- Lifts one corner of a four-rotor pocket drone; turns clockwise seen from above.
- Datum: the motor's front face. The 0.8 mm shaft stands 5 mm out of it, round a fixed nose 2.2 mm wide and 0.5 mm high.
- A fixed ring with a 3.6 mm opening surrounds the nose up to 1.2 mm; keep the blades above 1.5 mm.
- Neighbouring shafts are 31.8 mm away and carry mirrored propellers of equal size, which turn the other way.
- Hover: about 3.3 g of lift at 0.12 mN m. Full speed: 47,000 rpm at 0.2 mN m.
- Must push on by hand, hold without glue and come off for replacement.
- Hits walls and furniture often; should bend rather than splinter.
- 400,000 a year.

Frequent knocks decide the material: PP bends and springs back. Two blades of 29.6 mm diameter leave 2.2 mm to the next disc.

At 47,000 rpm a 0.025 g blade with its centre at 7.5 mm pulls 4.5 N on a root of about 1.4 mm², or 3 MPa, far below what PP takes. Filling the mould sets the thickness instead: the crest is about 0.75 mm over most of the blade. The blade angle falls from 29° at the root to 13° at the tip, as the speed rises outward, with 6% camber. The chord is widest, 4.36 mm (4.15 mm seen from above), at 8 mm radius.

The 0.82 mm bore has three flats on a 0.7 mm circle, which crush onto the shaft and grip without a tight tolerance. The shaft enters 4.1 mm and its end stops the hub 0.4 mm above the nose. A 2.6 mm hub foot clears the ring by 0.5 mm.

CAD program (CadQuery, mm):

```python
"""Propeller CW. z = 0 is the underside of its hub, 0.9 mm above the motor's front face; MOTOR_Z and PROP_Z count from the drone's feet."""

import math
import cadquery as cq

MOTOR_Z = 12.9
SHAFT_OUT = 5
PROP_Z, HUB_D, HUB_FOOT_D, HUB_H, HUB_VENT = 13.8, 2.8, 2.6, 5.2, 0.6
PROP_BORE, PROP_GRIP = 0.82, 0.7  # the bore, and the circle within its three crush ribs
PROP_SEAT_L = MOTOR_Z + SHAFT_OUT - PROP_Z  # the shaft's end stops the hub clear of the motor's nose
BLADE_Z = 2.9
BLADE_ROWS = [
    (0.7, 1.9, 29, 0.85), (2, 2.6, 28, 0.8), (4, 3.6, 24, 0.78), (6, 4.05, 20, 0.76), (8, 4.15, 18, 0.75), (10, 4, 16, 0.75),
    (12, 3.5, 15, 0.73), (13.3, 2.8, 14, 0.65), (14.2, 1.9, 13, 0.5), (14.65, 1.05, 13, 0.4), (14.8, 0.4, 13, 0.3)]
BLADE_EDGE, CAMBER, CAMBER_AT = 0.25, 0.06, 0.2  # the arch's height in chords, and its crest in half chords ahead of the middle


def blade_section(radius, chord, angle, thick, hand):
    """A cambered section, flat or slightly rounded below; hand is +1 where the leading edge lies toward +y."""
    rise, half = math.tan(math.radians(angle)), chord / 2
    at = lambda along, up: (hand * along, BLADE_Z + along * rise + up)
    edge = BLADE_EDGE / 2
    return (
        cq.Workplane("YZ", origin=(radius, 0, 0))
        .moveTo(*at(half, edge))
        .spline([at(CAMBER_AT * half, CAMBER * chord + thick / 2), at(-half, edge)], includeCurrent=True)
        .lineTo(*at(-half, -edge))
        .spline([at(CAMBER_AT * half, CAMBER * chord - thick / 2), at(half, -edge)], includeCurrent=True)
        .close()
        .val()
    )


def make_propeller(hand):
    blade = cq.Workplane(obj=cq.Solid.makeLoft([blade_section(*row, hand) for row in BLADE_ROWS]))

    r, grip, vent = HUB_D / 2, PROP_GRIP / 2, HUB_VENT / 2
    hub = (
        cq.Workplane("XZ")
        .moveTo(vent, HUB_H)
        .radiusArc((r, HUB_H - 1.35), r)
        .lineTo(r, BLADE_Z - 0.8)
        .lineTo(HUB_FOOT_D / 2, 0)
        .lineTo(grip + 0.25, 0)
        .lineTo(vent - 0.1, 0.6)
        .lineTo(vent - 0.1, PROP_SEAT_L)
        .close()
        .revolve(360, (0, 0, 0), (0, 1, 0))
    )
    bore = (
        cq.Workplane("XY")
        .circle(PROP_BORE / 2)
        .extrude(PROP_SEAT_L)
        .intersect(cq.Workplane("XY").polygon(3, 4 * grip).extrude(PROP_SEAT_L))
    )
    return hub.cut(bore).union(blade).union(blade.rotate((0, 0, 0), (0, 0, 1), 180))


result = make_propeller(-1)
```
